Six keys of a control panel need soft tops that return by themselves and keep splashes out. Datum: middle of the key group on the board's front face; x down, y right, heights from the board.

- Tact switches, 6 x 6 mm, at x ±15 and y -30/0/30. Plunger tops are at 7.0 mm; they travel 0.3 mm at 1.6 N.
- The frame has a 15 mm hole over each. Its panel surface is at 9.9 mm, its protecting rim at 12.4 mm.
- Round each key a frame collar, radius 9 to 10 mm, ends 3.2 mm above the board. That gap can open by 0.45 mm.
- 6 mm screw bosses stand at (0,-41.7), (0,-15.2) and (0,14.8).
- Lamps at (-21.5,-39.5), (-21.5,-9.5), (8.5,-9.5) and (8.5,20.5) shine forward through 2.4 mm wells.

Total press force stays below 4 N, at -20 to 60 °C. We use 10,000 sets of six a year.

I make all six keys as one mat, compression moulded in silicone of 40 Shore A, which stays soft in the cold.

The base is 53 x 86 mm and 3 mm thick. The screw bosses locate it with 0.1 mm play. On it, a bead 0.7 mm wide and 1 mm high runs under each collar. The collar presses it down by 0.8 mm, so 0.35 mm remains when the gap opens by 0.45 mm.

Each key is 14.4 mm across, with 0.3 mm play a side. It ends at 11.3 mm, clear of the panel for the finger but below the rim. A web 0.6 mm thick carries it and brings it back. Its hollow clears the switch, and the roof stops 0.2 mm above the plunger so that the key never rests on it.

Channels 1 x 0.4 mm under the base let out the air when a key sinks. Holes of 2.4 mm pass the lamps' light.

The part in build123d (millimetres):

```python
"""Command key mat."""

from build123d import *

BOARD_Z = 30.5
BOARD_T = 1.6
BOARD_TOP = BOARD_Z + BOARD_T
PLAY = 0.3
SCREEN_AT = (-30, -14)
KEY_D = 15
BREAKER_D = 13.6
KEY_TOP = 43.4
KEY_EDGE = 0.9
KEY_ROWS, KEY_COLUMNS, BREAKER_ROWS, BREAKER_Y = (24.5, 54.5), (19.2, 49.2, 79.2), (29, 50.7), -48.6
NAV_AT, NAV_IN, NAV_OUT, NAV_ARC, NAV_GAP = (SCREEN_AT[0], 67.6), 12.5, 22, 15, 4.8
NAV_R = (NAV_IN + NAV_OUT) / 2
MAT_T = 3
MAT_PLAY = 0.1
MAT_VENT = (1, 0.4)
WEB_Z = 1.2
WEB_T = 0.6
WEB_REACH = 1.5
BEAD_W, BEAD_H = 0.7, 1  # the mats' sealing beads
KEY_HOLLOW, KEY_GAP, COLLAR_WALL, NAV_RINGS = 6.8, 0.2, 1, (10, 25)
PLUNGER_TOP = 7
MATS = {  # name: middle, size, corner radius
    "Command": ((sum(KEY_ROWS) / 2, KEY_COLUMNS[1]), (53, 86), 5),
    "Breaker": ((sum(BREAKER_ROWS) / 2, BREAKER_Y), (48, 36), 12),
    "Navigation": (NAV_AT, (61, 53), 3),
}
KEYS = {  # name: mat, diameter (0 for an arrow), x, y, turn
    "start": ("Command", KEY_D, KEY_ROWS[0], KEY_COLUMNS[2], 0),
    "stop": ("Command", KEY_D, KEY_ROWS[1], KEY_COLUMNS[2], 0),
    "manual": ("Command", KEY_D, KEY_ROWS[0], KEY_COLUMNS[1], 0),
    "auto": ("Command", KEY_D, KEY_ROWS[1], KEY_COLUMNS[1], 0),
    "test": ("Command", KEY_D, KEY_ROWS[0], KEY_COLUMNS[0], 0),
    "mute": ("Command", KEY_D, KEY_ROWS[1], KEY_COLUMNS[0], 0),
    "generator": ("Breaker", BREAKER_D, BREAKER_ROWS[0], BREAKER_Y, 0),
    "mains": ("Breaker", BREAKER_D, BREAKER_ROWS[1], BREAKER_Y, 0),
    "confirm": ("Navigation", KEY_D, *NAV_AT, 0),
    "down": ("Navigation", 0, NAV_AT[0] + NAV_R, NAV_AT[1], 0),
    "right": ("Navigation", 0, NAV_AT[0], NAV_AT[1] + NAV_R, 90),
    "up": ("Navigation", 0, NAV_AT[0] - NAV_R, NAV_AT[1], 180),
    "left": ("Navigation", 0, NAV_AT[0], NAV_AT[1] - NAV_R, 270),
}
LAMP_D, LAMP_OFFSET, MIMIC_ROWS, MIMIC_Y = 2.4, (-6.5, -9.5), (19.3, 60.4), -67.3
LAMP_AT = [(KEYS[k][2] + LAMP_OFFSET[0], KEYS[k][3] + LAMP_OFFSET[1]) for k in ("test", "manual", "auto", "stop")]
LAMP_AT += [(x, y) for x in MIMIC_ROWS for y in (BREAKER_Y, MIMIC_Y)]
BOARD_SCREWS = [(39.5, 7.5), (39.5, 34), (39.5, 64), (40, -36), (40, -61), (11, 4), (-7, 46), (-6, 85), (-55, 46), (-60, -74), (0, -73)]
BOSS_D = 6


def key_outline(d, grow=0.0):
    """A key's hole about its switch: round of diameter d, or an arrow's sector for d = 0."""
    with BuildSketch() as key:
        if d:
            Circle(d / 2 + grow)
        else:
            with Locations((NAV_OUT - NAV_ARC - NAV_R, 0)):
                Circle(NAV_ARC + grow)
            with Locations(((NAV_GAP / 2 - grow) * 2 ** 0.5 - NAV_R, 0)):
                Rectangle(2 * NAV_OUT, 2 * NAV_OUT, rotation=-45, align=Align.MIN, mode=Mode.INTERSECT)
            with Locations((-NAV_R, 0)):
                Circle(NAV_IN - grow, mode=Mode.SUBTRACT)
            fillet([v for v in key.vertices() if abs(v.Y) > 1], 1.3 + grow)
    return key.sketch


def key_holes(grow=0.0, mats=MATS):
    with BuildSketch() as holes:
        for mat, d, x, y, turn in KEYS.values():
            if mat in mats:
                add(key_outline(d, grow).moved(Location((x, y), turn)))
    return holes.sketch


def web_outline(mat, grow=0.0):
    """The thin webs round a mat's keys, which keep clear of the light wells."""
    with BuildSketch() as webs:
        add(key_holes(WEB_REACH + grow, [mat]))
        with Locations(LAMP_AT):
            Circle(LAMP_D / 2 + COLLAR_WALL - grow, mode=Mode.SUBTRACT)
    return webs.sketch


def seal_line(mat, width):
    """A closed band round each key of a mat, along the middle of the bezel's collars."""
    with BuildSketch() as band:
        if mat == "Navigation":
            with Locations(NAV_AT):
                for r in reversed(NAV_RINGS):
                    Circle(r + width / 2)
                    Circle(r - width / 2, mode=Mode.SUBTRACT)
                with PolarLocations(sum(NAV_RINGS) / 2, 4, 45):
                    Rectangle(NAV_RINGS[1] - NAV_RINGS[0], width)
        else:
            add(web_outline(mat, (COLLAR_WALL + width) / 2))
            add(web_outline(mat, (COLLAR_WALL - width) / 2), mode=Mode.SUBTRACT)
    return band.sketch


name = "Command"

middle, size, radius = MATS[name]
foot = Plane((-middle[0], -middle[1], 0))
switches = [(x, y) for mat, _, x, y, _ in KEYS.values() if mat == name]
with BuildPart() as mat:
    with BuildSketch(foot):  # base
        with Locations(middle):
            RectangleRounded(*size, radius)
        with Locations(BOARD_SCREWS):
            Circle(BOSS_D / 2 + MAT_PLAY, mode=Mode.SUBTRACT)
        with Locations(LAMP_AT):
            Circle(LAMP_D / 2, mode=Mode.SUBTRACT)
    extrude(amount=MAT_T)
    with BuildSketch(foot) as webs:
        add(web_outline(name))
    extrude(amount=MAT_T, mode=Mode.SUBTRACT)
    extrude(webs.sketch.moved(Pos(Z=WEB_Z)), WEB_T)
    with BuildSketch(foot.offset(MAT_T)):  # sealing beads
        add(seal_line(name, BEAD_W))
    extrude(amount=BEAD_H)
    with BuildSketch(foot.offset(WEB_Z)):
        add(key_holes(-PLAY, [name]))
    extrude(amount=KEY_TOP - BOARD_TOP - WEB_Z)
    fillet(mat.edges().group_by(Axis.Z)[-1], KEY_EDGE)
    with BuildSketch(foot):  # room for the switches
        with Locations(switches):
            RectangleRounded(KEY_HOLLOW, KEY_HOLLOW, 0.5)
    extrude(amount=PLUNGER_TOP + KEY_GAP, mode=Mode.SUBTRACT)
    with BuildSketch(foot):  # channels let the air under the keys into the case
        with Locations(sorted({(middle[0], y) for _, y in switches})):
            Rectangle(size[0], MAT_VENT[0])
    extrude(amount=MAT_VENT[1], mode=Mode.SUBTRACT)

result = mat.part
```
